A drone's battery opening is shut by a flat hatch of 2 mm ABS, 220 x 96 mm with 8 mm corners, and the joint must hold in cooling air at about 120 Pa. Design the seal that is stuck to the hatch. From the hatch's centre, the opening behind it is 182 x 88 mm with 6 mm corners, and a slot 193 x 10 mm runs along its foot. From 44.6 mm below centre the wall rounds away into the belly at 5 mm radius. Four rubber nuts stand at 101 mm to either side and 22 mm up and down; their flanges are 11 mm across and 1.4 mm thick, and the hatch is screwed down onto them. The 2 mm edge of the battery tray ends level with the wall's outer face, 39 mm below centre, and should not rattle. Crews open the hatch at every battery change.

The seal has to yield under four thumb screws, so I cut it from 2 mm foam sheet. The hatch meets the 1.4 mm nut flanges when the foam beside them is squeezed by 0.6 mm. The flanges are rubber and give too, so crews turn the screws snug and stop there.

The outline follows the hatch. The window is as wide as the opening, 182 mm, but only 72 mm high. That leaves strips of 12 mm above and below, which reach 8 mm over the opening. The lower strip covers most of the tray's slot and presses on the tray's edge, so one piece can both seal and steady. Below the slot it bears on only about 3 mm of wall, as the squeeze fades to nothing where the wall rounds away.

Four 12 mm holes clear the 11 mm flanges. They sit in side strips 19 mm wide, so foam remains all round each hole.

With the ABS hatch the seal doesn't hold along the top and the foot. The nuts hold the hatch only at its ends, 202 mm apart, and 120 Pa on 88 mm of height is 0.0106 N/mm. That bows it by 5 x 0.0106 x 202^4 / (384 x 2200 x 64) = 1.6 mm, so in the middle the foam, squeezed by 0.6 mm, stands about 1 mm off the wall and the tray. So I ask the hatch's designer to cut it from 2 mm aluminium sheet instead, with the same outline and holes. The hatch then weighs about 113 g, where ABS weighs 44 g. Aluminium is some 30 times as stiff: the air bows it by 0.05 mm, and the foam's own push eases as the hatch gives, so the joint stays shut. The seal relies on that hatch, but its own shape is the same on either sheet. The model below holds only the pad.

The part in build123d (millimetres):

```python
"""Hatch pad."""

from build123d import *

OPENING = (182, 88)
OPENING_R = 6
HATCH = (220, 96)  # to be cut from 2 mm aluminium sheet: ABS bows off the wall between its screws
HATCH_R = 8
GASKET_T = 2
GASKET_FOOT = 12
HATCH_SCREWS = [(x, y) for x in (-101, 101) for y in (-22, 22)]
WELL_FLANGE = 11

with BuildPart() as pad:
    with BuildSketch():
        RectangleRounded(*HATCH, HATCH_R)
        RectangleRounded(OPENING[0], HATCH[1] - 2 * GASKET_FOOT, OPENING_R, mode=Mode.SUBTRACT)
        with Locations(*HATCH_SCREWS):
            Circle(WELL_FLANGE / 2 + 0.5, mode=Mode.SUBTRACT)
    extrude(amount=GASKET_T)

result = pad.part
```
